Each of two motors is bolted through the wall of a sealed underwater box, and the joint round its four screws has to stay tight in pool water and at 0.5 bar from inside. This part is that seal; with two in a cleaner, 60,000 a year. Around the shaft's axis the wall has a flat seat 46 square, with a round boss in its middle, 25 in diameter at one motor and 22 at the other. A steel plate 44 square with 6 mm corners presses from outside. Four steel sleeves, 6 in diameter on a 28 mm square, stop the plate 2.0 from the seat.

The sleeves fix the final gap at 2.0 mm, so thickness is the real choice. A 2.5 mm sheet is squeezed by 20 %, enough to follow a moulded seat. The screws can't over-tighten it, since the plate stops on the sleeves.

EPDM withstands chlorinated water, and a flat ring with five holes needs only a steel-rule die.

The middle hole is 26 mm, which clears the larger boss by 0.5 all round. On the smaller boss the gap is 2 mm and does no harm, so one gasket serves both motors. The 6.2 mm holes fit round the sleeves.

The narrowest land is between the middle hole and a sleeve's hole: 19.8 - 3.1 - 13 = 3.7 mm. Outside the sleeves 4.9 mm remains to the edge. Water reaches the middle hole as well as the edge, so the 3.7 mm is what has to seal.

CAD program (FreeCAD, mm):

```python
"""Motor gasket. It lies outside the box, under the plate, so that no water reaches the sleeves or the motor."""

import FreeCAD as App
import Part
from FreeCAD import Vector

MOTOR_SQUARE = 28
PLATE_SIZE = 44
PLATE_HOLE = 26
GASKET_T = 2.5
SPACER_D = 6
MOTOR_HOLES = [(u * MOTOR_SQUARE / 2, v * MOTOR_SQUARE / 2) for u in (-1, 1) for v in (-1, 1)]
thickness = GASKET_T
screw_hole = SPACER_D + 0.2

flange = Part.makeBox(PLATE_SIZE, PLATE_SIZE, thickness, Vector(-PLATE_SIZE / 2, -PLATE_SIZE / 2, 0))
flange = flange.makeFillet(6, [e for e in flange.Edges if e.BoundBox.ZLength > thickness / 2])

holes = [Part.makeCylinder(PLATE_HOLE / 2, thickness + 2, Vector(0, 0, -1))]
for x, y in MOTOR_HOLES:
    holes.append(Part.makeCylinder(screw_hole / 2, thickness + 2, Vector(x, y, -1)))
flange = flange.cut(holes)

result = flange
Part.show(result)
```
